A push rod beside a pipette's axis must strip the disposable tip from a cone on the axis. This part joins the two. The datum is the seated tip's rim, on the main axis, with heights running up.

- The push rod is parallel to the axis and 16.5 mm behind it. It carries the part in a plastic holder that starts at 117.5 mm and moves down by 7 mm.
- The tip's rim is 7 mm across with a 5.2 mm mouth. It may seat 1.4 mm higher or lower, must not be touched at rest, and needs 0.6 mm of push.
- Pushing it off takes 20 N.
- The tip holder inside is 5.5 mm across at 3 mm, and widens evenly to 7.6 at 85. From 86 mm it is 13.4 across. A 20.2 mm nut sits at 100.5 to 114.5.
- Up to 49 mm it must enter a tube of 14 mm bore beside the holder.
- Steam at 121 °C.
- 50,000 a year.

The 16.5 mm offset turns 20 N into about 330 N·mm at the upper end, in a part that must stay slim. I press it from 0.5 mm stainless as a channel, open towards the tip holder. At the top it is 3.4 mm wide and 3.3 deep, and sees about 170 MPa, under the 205 or so of soft 304.

The channel runs straight down to the nut's mid-height, then cranks in through two soft bends of 28° and widens to 9.2 mm. Below about 69 mm it lies close round the holder, so it enters the tube with it.

At the bottom two wings are curled into a sleeve with a 0.2 mm seam. Its bore of 6 mm clears the holder but not the 7 mm rim, and 20 N on that ring is 2 MPa. The sleeve ends 2 mm above the rim. If the tip seats 1.4 mm high or low, the gap is 0.6 to 3.4 mm, and 7 mm of travel still frees it.

A 1.2 mm hole near the top keys the plastic holder.

The model, in build123d:

```python
"""Ejector arm.

z runs up the main axis from 117 mm above the seated tip's rim, so that rim is at z = -117. The push rod is on the -x side."""

import functools
import math
from build123d import *

UP = (Align.CENTER, Align.CENTER, Align.MIN)
EJECT_X = -16.5
SHEET, SEAM, ARM_TOP_Z, SHANK_R, CHANNEL_R, SLEEVE_R = 0.5, 0.2, 5, 1.7, 4.6, 3.5
CRANK_Z, CRANK_R, CRANK_ANGLE, CRANK_L, SLEEVE_Z, SLEEVE_L, WING_Z, ARM_LEG = -10.5, 25, 28, 16, -115, 6.5, -103, 12
ARM_EDGE = [(-14.9, CRANK_Z), (-13.6, -18), (-9.8, -26), (-5, -34), (-2.3, -42), (-1.6, -50)]  # the channel's edge, from the side
ARM_HOLE_D = 1.2
ARM_HOLE_Z = 3


def half_section(*points):
    """A face in XZ from (radius, z) corners, to revolve."""
    return Face(Wire.make_polygon([(r, 0, z) for r, z in points]))


def ring_section(r0, r1, z0, z1):
    return half_section((r0, z0), (r1, z0), (r1, z1), (r0, z1))


def arm_form(inset, past=0):
    """A U section along the arm's back, through the crank and down to the sleeve's end; its legs point to the tip holder."""
    with BuildLine() as line:
        knee = JernArc((EJECT_X - SHANK_R, CRANK_Z), (0, -1), CRANK_R, CRANK_ANGLE)
        shin = Line(knee @ 1, knee @ 1 + (knee % 1) * CRANK_L)
        JernArc(shin @ 1, shin % 1, CRANK_R, -CRANK_ANGLE)
    back, down = Plane.XZ * line.wire(), Vector(0, 0, -1)
    spots = [(back @ (k / 10), back % (k / 10), SHANK_R + (CHANNEL_R - SHANK_R) * math.sin(math.pi * k / 20) ** 2) for k in range(11)]
    spots.append((Vector(-SLEEVE_R, 0, WING_Z), down, SLEEVE_R))
    sections = []
    for at, way, radius in spots:
        r = radius - inset
        legs = Wire.make_polygon([(radius, -r), (ARM_LEG, -r), (ARM_LEG, r), (radius, r)], close=False)
        sections.append(Plane(at, x_dir=way.cross(Vector(0, 1, 0)), z_dir=-way) * Wire([Edge.make_three_point_arc((radius, r), (inset, 0), (radius, -r)), *legs.edges()]))
    ends = [Solid.extrude(Face(sections[k]), down * length) for k, length in ((0, CRANK_Z - ARM_TOP_Z - past), (-1, WING_Z - SLEEVE_Z + past))]
    return Solid.make_loft(sections[:-1]) + [Solid.make_loft(sections[-2:]), *ends]


def arm_trim():
    """What lies beyond the arm's edge, seen from the side."""
    top = SLEEVE_Z + SLEEVE_L
    with BuildSketch(Plane.XZ) as side:
        with BuildLine():
            Spline(*ARM_EDGE, tangents=[(0, -1), (0, -1)])
            Line(ARM_EDGE[-1], (-0.5, WING_Z - 1))
            TangentArc((-0.5, WING_Z - 1), (2.5, top), tangent=(0, -1))
            Polyline((2.5, top), (ARM_LEG, top), (ARM_LEG, ARM_TOP_Z), (ARM_EDGE[0][0], ARM_TOP_Z), ARM_EDGE[0])
        make_face()
    return extrude(side.sketch, CHANNEL_R + 1, both=True, mode=Mode.PRIVATE)


@functools.cache
def pressed_arm():
    """The channel, with the sleeve's two wings still straight."""
    with BuildPart() as channel:
        add(arm_form(0))
        add([arm_form(SHEET), arm_trim()], mode=Mode.SUBTRACT)
        split(bisect_by=Plane.YZ.offset((SLEEVE_R - SHEET / 2) * math.pi / 2 - SEAM / 2), keep=Keep.BOTTOM)
        with BuildSketch(Plane.YZ.offset(EJECT_X)):  # keys the plastic holder
            with Locations((0, ARM_HOLE_Z)):
                Circle(ARM_HOLE_D / 2)
        extrude(amount=-SHANK_R - 1, mode=Mode.SUBTRACT)
    return channel.part


@functools.cache
def make_ejector_arm():
    """One piece: the wings are curled shut to the sleeve, whose bore is narrower than the tip's rim."""
    with BuildPart() as wings:
        revolve(Rot(0, 0, -90) * ring_section(SLEEVE_R - SHEET, SLEEVE_R, SLEEVE_Z, WING_Z), Axis.Z, 180)
        with Locations((0, 0, SLEEVE_Z)):
            Box(ARM_LEG, SEAM, 2 * SLEEVE_L, align=UP, mode=Mode.SUBTRACT)
        add(arm_trim(), mode=Mode.SUBTRACT)
    with BuildPart() as arm:
        add(pressed_arm())
        split(bisect_by=Plane.YZ, keep=Keep.BOTTOM)
        add(wings.part)
    return arm.part


result = make_ejector_arm()
```
